This part holds an upright insulator by its middle and carries it from a crossarm bracket. Take the insulator's axis and the clamp's mid-height as datum, x towards the crossarm, z up.

The silicone trunk has 33.5 mm radius and must not be squeezed. The load goes into a steel pad on the +x side, 24 mm high and 16 mm wide, centred at z = −3. Its face has 34 mm radius at the top and about 34.7 mm at the bottom, with a radial M8 thread in the centre. A separate clamp half fills the −x side. Insulator sheds start at z = +33 and −30.

The bracket offers a flat seat facing down at z = 14, an M12 bolt at x = 95 and a step wall at x = 119 that should stop rotation.

Loads: 75 N of weight at x = −100, and a 200 N pull towards −x at z = 55. Outdoors, earthed. Yearly need: 20,000.

A half ring with a tongue does both jobs, and one sand casting in ductile iron gives it without a weld. It is galvanised after drilling.

The ring is 38 mm high with a 34 mm bore radius, so it bears on the steel pad and stays 0.5 mm off the silicone. The bore's 1.5° draft follows the pad's taper. One M8 screw on a 17 mm spot-face draws it home. The parting face stands back 0.5 mm from the axis, so the halves don't meet before the screws are tight.

The tongue is 44 × 8 mm, with its top at z = 14 and its square end at x = 118, 1 mm from the step. At the bolt hole the loads make 75 × 195 + 200 × 45 = 24 Nm. On the 325 mm³ left there that is about 73 MPa, modest for this iron.

Two pockets, 11 mm deep, lighten the ring from below by about 40 g. They don't even out its walls, which are about 4.5 mm on each side of a pocket and 17 mm above it.

CAD program (CadQuery, mm):

```python
"""Rear band."""

from math import radians, tan
import cadquery as cq

BAND_H = 38
BAND_R = 51.5
BAND_BORE_R = 34
BAND_GAP = 1
BAND_SCREW_Z = -3
BAND_SEAT = 49.8
SPOT_D = 17
TONGUE_Z, TONGUE_T, TONGUE_W, TONGUE_LAP, SWIVEL_X = 10, 8, 44, 23, -95
DRAFT = 1.5  # of the sand castings' walls
M8_CLEAR = 9
M12_CLEAR = 13.5


def make_band():
    """Half a band on the +x side, with lightening pockets underneath; the rear half has the tongue."""
    top, gap = BAND_H / 2, BAND_GAP / 2
    up, down = ((top + z) * tan(radians(DRAFT)) for z in (-TONGUE_Z, TONGUE_Z))
    band = (
        cq.Workplane("YZ")
        .polyline([(BAND_R, TONGUE_Z), (BAND_R - up, top), (BAND_BORE_R + up, top), (BAND_BORE_R, TONGUE_Z),
                   (BAND_BORE_R + down, -top), (BAND_R - down, -top)])
        .close()
        .revolve(180, (0, 0, 0), (0, -1, 0))
        .faces("<Z or >Z").edges("%CIRCLE").fillet(1.5)
    )
    band = band.cut(
        cq.Workplane("XZ")
        .polyline([(-5, top), (gap + up, top), (gap, TONGUE_Z), (gap + down, -top), (-5, -top)])
        .close()
        .extrude(3 * BAND_R / 2, both=True)
    )

    middle = (BAND_R + BAND_BORE_R) / 2
    roof = 11 - top
    wide = 7 / 2
    narrow = wide - 11 * tan(radians(3))
    pocket = (
        cq.Workplane("XZ")
        .polyline([(middle - wide, -top), (middle + wide, -top), (middle + narrow, roof), (middle - narrow, roof)])
        .close()
        .revolve(50, (0, 0, 0), (0, 1, 0))
    )
    half = cq.Workplane("XZ").polyline(
        [(middle, -top), (middle + wide, -top), (middle + narrow, roof), (middle, roof)]
    ).close()
    first_end = half.revolve(180, (middle, 0, 0), (middle, -1, 0))
    last_end = first_end.mirror("XZ").rotate((0, 0, 0), (0, 0, 1), 50)
    pocket = pocket.union(first_end).union(last_end)
    for start in (22, -72):  # pockets
        band = band.cut(pocket.rotate((0, 0, 0), (0, 0, 1), start))

    end, side = TONGUE_LAP - SWIVEL_X, TONGUE_W / 2
    outline = (
        cq.Sketch()
        .polygon([(middle - 3, -side), (end, -side), (end, side), (middle - 3, side), (middle - 3, -side)])
        .vertices(">X")
        .fillet(3)
        .reset()
    )
    tongue = (
        cq.Workplane("XY", origin=(0, 0, TONGUE_Z))
        .placeSketch(outline)
        .extrude(TONGUE_T / 2, taper=3)
    )
    band = band.union(tongue.mirror("XY", (0, 0, TONGUE_Z), union=True))

    # pocket roofs, and the root of the tongue
    roofs = cq.selectors.BoxSelector((5, -BAND_R, roof - 0.1), (BAND_R, BAND_R, roof + 0.1))
    root = cq.selectors.BoxSelector(
        (middle - 2, -side - 1, TONGUE_Z - TONGUE_T / 2 - 1),
        (BAND_R + 0.5, side + 1, TONGUE_Z + TONGUE_T / 2 + 1),
    )
    band = band.edges(roofs + root).fillet(2)

    seat = cq.Workplane("YZ", origin=(BAND_SEAT, 0, BAND_SCREW_Z))
    band = band.cut(seat.circle(SPOT_D / 2).extrude(5))
    band = band.cut(seat.circle(M8_CLEAR / 2).extrude(30 - BAND_SEAT))
    return band.cut(
        cq.Workplane("XY", origin=(-SWIVEL_X, 0, TONGUE_Z))
        .circle(M12_CLEAR / 2)
        .extrude(TONGUE_T, both=True)
    )


result = make_band()
```
